Part: the frame that carries a pan-tilt head's tilt drive. Datum: where the pan and tilt axes cross; x along the tilt axis.

Below: a 50 mm spindle flange at z -21, with a 24 mm spigot 3 mm high and four M4 threads on radius 20.5 at 45°. The worm block stands at z -17 on four M4 at x 21.75 and 45.75, y ±28.5, with a 3 mm dowel at x 33.75, y 28.5. Its wheel, 49 mm across and 12 wide, is centred at x 32.

The 12 mm tilt shaft comes in from above, already in the block. Its left bush is 18 mm across, flange seat at x -64. On the right a 20 mm hub must turn freely. Each side has two M3 housing screws at y ±20, z 43, and a limit switch at z 1.3, y 28.6 (right) or -28.6 (left). Its M2 screws are 9.5 mm apart, 12° off vertical, the lower one nearer the shaft, with 1 mm of trim toward it and away.

A stop arm strikes the floor at x -46 with up to 1,000 N. A board needs 4.2 mm standoffs at x -34.5, y -29 and x 9.5, y -21.5. Housing inside: 136 x 84 mm. 2,000 a year.

A floor with two upright walls is a plain U, so I laser and bend it from 4 mm 5052, with an inside radius of 5 mm. It is 128 mm wide, 76 deep and 71 high.

The shaft arrives with wheel and worm block already on it and can't be threaded through closed holes. Both walls therefore have a 12.5 mm slot, open at the top and ending on the tilt axis. The left slot ends in the 18 mm bush seat; the bush follows from outside. The right one ends in a 22 mm hole, 1 mm clear of the hub all round.

The wheel reaches 24.5 mm below the axis, through the floor, so a 15 x 38 mm window lets it pass.

Bending scatters the walls, so the bush seat and the block's holes are made afterwards in one jig. The switch slots are milled then too, and so is the 22 mm hole: its edge is only 1 mm above the bend, which would pull a lasered hole out of shape. The upper corners are cut off by 8 mm.

The part in build123d (millimetres):

```python
"""Chassis."""

import math
from build123d import *

CLEAR = {1.6: 1.8, 2: 2.4, 3: 3.4, 4: 4.5, 5: 5.5, 6: 6.6}
PLATE, BEND_R = 4, 5  # the sheet's thickness and its inside bend radius
PIN_SLIP = 3.02
DOWN = (Align.CENTER, Align.CENTER, Align.MAX)


def polar(r, angle):
    return r * math.cos(math.radians(angle)), r * math.sin(math.radians(angle))


def corners(x, y):
    return [(x, y), (-x, y), (-x, -y), (x, -y)]


def facing(at, way, x_dir=None):
    """A place on a face, with its z along the face's normal."""
    return Location(Plane(origin=at, z_dir=way, x_dir=x_dir))


SWITCH_HOLES = [(-4.75, 0), (4.75, 0)]
LEVER_HINGE = (-8.6, 7.6)
LEVER_L = 16
LEVER_RISE = 3.4
LEVER_LIFT = 12.5
ROLLER = 4.8
LEVER_PRESSED = 9.5  # the roller is then 0.55 past the switching point, and 0.27 short of the lever's stop
SWITCH_TRIM = 1
ROLLER_X, ROLLER_Y = (h + a + b for h, a, b in zip(LEVER_HINGE, polar(LEVER_L, LEVER_LIFT - LEVER_PRESSED), polar(LEVER_RISE, 90 + LEVER_LIFT - LEVER_PRESSED)))
BUSH_D = 18
STANDOFF_D = 4.2
STANDOFF_L = 10
CHASSIS_FOOT = -21  # below the tilt axis
SPIGOT_D = 24
FLANGE_HOLES = [polar(20.5, 45 + 90 * k) for k in range(4)]
CHASSIS_X, CHASSIS_Y, CHASSIS_TOP, CHASSIS_CORNER = 64, 38, 50, 8
SHAFT_D = 12
SHAFT_SLOT = (2 * CHASSIS_TOP, SHAFT_D + 0.5)  # centred on the walls' edge: the shaft drops in with the worm bracket, and the left bush follows
HUB_ROOM = 22  # the right wall stands clear of shaft and hub
WHEEL_X = 32
WINDOW = (15, 38)  # in the chassis floor, under the wheel
EAR_FRONT = -32.5
BRACKET_HALF = 14.5
BRACKET_X = 18
CHEEK_Y = -EAR_FRONT
BRACKET_PIVOT = ((BRACKET_X - BRACKET_HALF) / 2, CHEEK_Y - 4)  # on this dowel it swings into line with the left bush
BRACKET_HOLES = [(BRACKET_PIVOT[0] + x, y) for x, y in corners(12, BRACKET_PIVOT[1])]
TILT_CAM_TIP = 13.5
TILT_SWITCH_DROP = 12
SIDES = [Rot(0, 0, 0), Rot(0, 0, 180)]  # right and left
TILT_SWITCH = Rot(-TILT_SWITCH_DROP, 0, 0) * facing((CHASSIS_X - PLATE, TILT_CAM_TIP + ROLLER / 2 + ROLLER_Y, ROLLER_X), (-1, 0, 0), (0, 0, -1))
TILT_BOARD_HOLES = [(-23, 0), (21, 7.5)]
TILT_BOARD_AT = Pos(-11.5, -29, CHASSIS_FOOT + STANDOFF_L)
TILT_STANDOFFS = [tuple((TILT_BOARD_AT * Pos(x, y)).position)[:2] for x, y in TILT_BOARD_HOLES]
HOUSING_HOLES = [(-20, 43), (20, 43)]
HOUSING_SCREWS = [side * facing((CHASSIS_X, y, z), (1, 0, 0)) for side in SIDES for y, z in HOUSING_HOLES]


def switch_slots(seat):
    """The two slots in which a limit switch is trimmed toward its cam."""
    with BuildSketch(seat) as slots:
        with Locations(*SWITCH_HOLES):
            SlotCenterToCenter(2 * SWITCH_TRIM, CLEAR[2], rotation=90)
    return slots.sketch


def channel(width, height):
    """The section of a bent U with its outer floor on z = 0."""
    with BuildSketch(Plane.XZ) as bent:
        with Locations((0, height)):
            RectangleRounded(width, 2 * height, BEND_R + PLATE)
            RectangleRounded(width - 2 * PLATE, 2 * height - 2 * PLATE, BEND_R, mode=Mode.SUBTRACT)
        Rectangle(width, 2 * height, mode=Mode.INTERSECT)
    return bent.sketch


with BuildPart() as chassis:
    extrude(channel(2 * CHASSIS_X, CHASSIS_TOP - CHASSIS_FOOT).moved(Pos(0, 0, CHASSIS_FOOT)), amount=CHASSIS_Y, both=True)
    chamfer(chassis.edges().filter_by(Axis.X).group_by(Axis.Z)[-1], CHASSIS_CORNER)
    with BuildSketch(Plane.XY.offset(CHASSIS_FOOT)):
        Circle(SPIGOT_D / 2)
        with Locations(*FLANGE_HOLES):
            Circle(CLEAR[4] / 2)
        with Locations(*TILT_STANDOFFS):
            Circle(STANDOFF_D / 2)
        with Locations((WHEEL_X, 0)):
            RectangleRounded(*WINDOW, 2)
            with Locations(*BRACKET_HOLES):
                Circle(CLEAR[4] / 2)
            with Locations(BRACKET_PIVOT):
                Circle(PIN_SLIP / 2)
    extrude(amount=PLATE, mode=Mode.SUBTRACT)
    with BuildSketch(Plane.YZ):
        with Locations((0, CHASSIS_TOP)):
            SlotCenterToCenter(*SHAFT_SLOT, rotation=90)
    extrude(amount=CHASSIS_X, both=True, mode=Mode.SUBTRACT)
    for side, d in zip(SIDES, (HUB_ROOM, BUSH_D)):
        with Locations(side * facing((CHASSIS_X, 0, 0), (1, 0, 0))):
            Cylinder(d / 2, PLATE, align=DOWN, mode=Mode.SUBTRACT)
    with Locations(*HOUSING_SCREWS):
        Cylinder(1.5, PLATE, align=DOWN, mode=Mode.SUBTRACT)
    for side in SIDES:
        extrude(switch_slots(side * TILT_SWITCH), amount=-PLATE, mode=Mode.SUBTRACT)

result = chassis.part
```
